- Job: hold the core and coils of one linear-motor stator while resin is poured round them, then sit between them and a flat aluminium deck.
- Datum: middle of the stator on the deck; x across, y along.
- Core: 70 mm wide, 420 mm long. Four M5 screws come up through the deck into it at x ±20, y ±100.
- Coils: 109 mm wide, top 20 mm over the deck. Their 14 mm lead goes down at x 46, y 0.
- Finished resin block: 430 × 118 × 22 mm, its four upright corners cut back by 26 mm.
- Room: 124 mm wide and 25 mm high; magnets and scrapers pass beyond that.
- Loads: the magnets lift the core with 3.4 kN, which the screws take. Winding heat must reach the deck.
- Outdoors, bedded in sealant. 54 a year.

The tray has to be non-magnetic, since magnets pass close above it, and it must lead heat down. Aluminium 5052 does both and bends well. At 54 a year, a laser-cut blank with two bends needs no tooling.

It is a U of 1.5 mm sheet, 118 mm wide outside and 22 mm high, so its edges end level with the resin. Inside it is 115 mm wide, which leaves 3 mm of resin on each side of the coils. The thin floor keeps the heat path short and takes little of the height.

The length is 378 mm, the straight part of the block's sides: 430 less two corners of 26 mm. The core runs on past both ends, and resin closes round it there.

Four 5.5 mm holes pass the M5 screws, which clamp the core down through the tray, so the sheet doesn't carry the magnets' lift. A 14.5 mm hole passes the winding's lead.

The part in FreeCAD (millimetres):

```python
"""Stator tray."""

import math

import FreeCAD as App
import Part
from FreeCAD import Vector

CLEAR = {3: 3.4, 4: 4.5, 5: 5.5, 6: 6.6, 8: 9, 10: 11, 12: 13}
PAD_L = 430
PAD_W = 118
PAD_H = 22
PAD_CLIP = 26
POLE, COILS = 50, 6
STATOR_TRAY_T, TRAY_TAIL_D = 1.5, 14.5
TAIL_X = 46
COIL_PITCH = 4 * POLE / 3
STATOR_TRAY_L = PAD_L - 2 * PAD_CLIP
CORE_HOLES = [(sx * 20, sy * (COILS - 3) * COIL_PITCH / 2) for sy in (-1, 1) for sx in (-1, 1)]


def u_section(width, height, t, r):
    """A strip of thickness t bent to a U of these outer sizes, standing on z = 0."""
    outer = width / 2
    inner = outer - t
    bend_x, bend_z = outer - r - t, r + t

    def line(x1, z1, x2, z2):
        return Part.LineSegment(Vector(x1, 0, z1), Vector(x2, 0, z2)).toShape()

    def bend(side, radius):
        d = radius * math.sqrt(0.5)
        return Part.Arc(
            Vector(side * (bend_x + radius), 0, bend_z),
            Vector(side * (bend_x + d), 0, bend_z - d),
            Vector(side * bend_x, 0, bend_z - radius),
        ).toShape()

    edges = [
        line(-outer, height, -outer, bend_z),
        bend(-1, r + t),
        line(-bend_x, 0, bend_x, 0),
        bend(1, r + t),
        line(outer, bend_z, outer, height),
        line(outer, height, inner, height),
        line(inner, height, inner, bend_z),
        bend(1, r),
        line(bend_x, t, -bend_x, t),
        bend(-1, r),
        line(-inner, bend_z, -inner, height),
        line(-inner, height, -outer, height),
    ]
    return Part.Face(Part.Wire(edges))


def make_stator_tray():
    section = u_section(PAD_W, PAD_H, STATOR_TRAY_T, STATOR_TRAY_T)
    tray = section.translated(Vector(0, STATOR_TRAY_L / 2, 0)).extrude(Vector(0, -STATOR_TRAY_L, 0))
    holes = [
        Part.makeCylinder(CLEAR[5] / 2, STATOR_TRAY_T + 2, Vector(x, y, -1))
        for x, y in CORE_HOLES
    ]
    holes.append(Part.makeCylinder(TRAY_TAIL_D / 2, STATOR_TRAY_T + 2, Vector(TAIL_X, 0, -1)))
    return tray.cut(holes)


result = make_stator_tray()
Part.show(result)
```
